One speed knob per mixer, 10,000 a year. It is turned with two fingers, sometimes in gloves, over 300 degrees, and has to show the set speed against a printed scale.

It goes on a potentiometer shaft that stands square to the panel. The shaft is 6 mm round and flatted to 4.5 mm over its last 7 mm, and its end is 12.5 mm above the panel's face. A nut, 10 mm across flats, and the threaded bush reach up to 2.5 mm round the shaft. The scale's line has a radius of 18.5 mm and must stay in sight.

Turning takes up to 12 N mm, and 30 N mm against the end stops. The knob should push on by hand, hold without screw or glue, and never rub on the panel. Expect wiping with water, ethanol and dilute bleach.

A 31 mm diameter fills the space inside the scale and still leaves nearly 3 mm in front of its line. At that size, 12 N mm is only 0.8 N at the rim, easy in gloves. The knob is injection-moulded in ABS as a hollow cap, with a 2 mm roof and walls of 1.5 to 2.5 mm, so there is no solid core to sink.

A 9 mm hub hangs from the roof and ends 5.5 mm above the panel, clear of nut and bush. Its bore follows the flatted shaft with 0.3 mm of play, so the flat carries the torque. Behind the flat the hub is 3 mm thick where it meets the roof, so a faint sink mark may show on top there. Three small crush ribs take up the play and sit 0.2 mm tight. They begin 3 mm inside the bore, so the shaft finds its way in before it meets them.

The lower edge stays 0.6 mm off the panel. A groove up the side and over the top edge is the pointer.

CAD program (FreeCAD, mm):

```python
"""Knob."""

import math
import FreeCAD as App
import Part
from FreeCAD import Vector

CORNER_R, ROOT_R = 1, 0.5  # inside corners of the ABS mouldings: between walls, and at the roots of bosses
KNOB_D = 31
KNOB_H = 16
KNOB_STEP = 4
POT_D = 6
POT_FLAT = 4.5
POT_END = 12.5
POT_GRIP = 7
UP = Vector(0, 0, 1)


def slope(angle):
    return math.tan(math.radians(angle))


def peg(d, h, draft):
    """A drafted round, d across at its tip, which stands h above its root (below it, if h is negative)."""
    root = d / 2 + abs(h) * slope(draft)
    return Part.makeCone(root, d / 2, abs(h), Vector(0, 0, 0), Vector(0, 0, h))


def turned(*points):
    """Revolves an outline of (r, z) points about Z."""
    outline = [Vector(r, 0, z) for r, z in points]
    return Part.Face(Part.makePolygon(outline + outline[:1])).revolve(Vector(0, 0, 0), UP, 360)


def level_edges(shape, z):
    """The edges that lie flat at height z."""
    return [e for e in shape.Edges if abs(e.BoundBox.ZMin - z) < 0.01 and abs(e.BoundBox.ZMax - z) < 0.01]


def flatted(d, across, h, taper):
    """A bore for a flatted shaft, its flat toward -y, narrowing upward."""
    inset = h * slope(taper)
    flat = d / 2 - across
    points = [Vector(-d, flat, 0), Vector(-d, d, 0), Vector(-d, d, h), Vector(-d, flat + inset, h)]
    keep = Part.Face(Part.makePolygon(points + points[:1])).extrude(Vector(2 * d, 0, 0))
    return Part.makeCone(d / 2, d / 2 - inset, h).common(keep)


def make_knob():
    """Stands on the panel's plane, pointer toward +y."""
    r, low, roof = KNOB_D / 2, 0.6, KNOB_H - 2
    knob = turned((0, low), (r - 0.7, low), (r - 0.6, KNOB_STEP), (r, KNOB_STEP), (r - 0.4, KNOB_H), (0, KNOB_H))
    knob = knob.makeFillet(0.6, level_edges(knob, KNOB_H))
    cavity = turned((0, low), (r - 2.3, low), (r - 2.8, roof), (0, roof))
    knob = knob.cut(cavity.makeFillet(CORNER_R, level_edges(cavity, roof)))

    seat, rib_r = POT_END - POT_GRIP, 0.6
    knob = knob.fuse(peg(9, seat - roof, 0.5).translated(Vector(0, 0, roof))).removeSplitter()
    root = min(level_edges(knob, roof), key=lambda e: e.Length)
    knob = knob.makeFillet(ROOT_R, [root])
    knob = knob.cut(flatted(POT_D + 0.3, POT_FLAT + 0.3, roof - seat, 0.55).translated(Vector(0, 0, seat)))

    reach = POT_D / 2 + rib_r - 0.1  # three crush ribs, 0.2 tight across the 6 mm flatted shaft
    spots = [(0, POT_D - POT_FLAT - reach)]
    spots += [(reach * math.sin(math.radians(a)), reach * math.cos(math.radians(a))) for a in (-50, 50)]
    ribs = [Part.makeCylinder(rib_r, roof - seat - 3, Vector(x, y, seat + 3)) for x, y in spots]
    knob = knob.multiFuse(ribs).removeSplitter()

    # Pointer groove, up the side and over the edge
    w = 1.7 / 2
    top_w = w + KNOB_H * slope(2)
    centre = Vector(0, r - 1.8 / 2 + w, KNOB_STEP)
    end = Part.makeCone(w, top_w, KNOB_H, centre, UP, 180).rotated(centre, UP, 180)
    points = [centre + Vector(x, 0, z) for x, z in ((-w, 0), (w, 0), (top_w, KNOB_H), (-top_w, KNOB_H))]
    side = Part.Face(Part.makePolygon(points + points[:1])).extrude(Vector(0, 2, 0))
    knob = knob.cut(end.fuse(side))

    w = 2 / 2
    y, z = r - 7 / 2 + w, KNOB_H - 0.8
    arc = Part.Arc(Vector(w, y, z), Vector(0, y - w, z), Vector(-w, y, z)).toShape()
    sides = Part.makePolygon([Vector(-w, y, z), Vector(-w, r + 7 / 2, z), Vector(w, r + 7 / 2, z), Vector(w, y, z)])
    knob = knob.cut(Part.Face(Part.Wire([arc] + sides.Edges)).extrude(Vector(0, 0, 1)))
    return knob.removeSplitter()


result = make_knob()
Part.show(result)
```
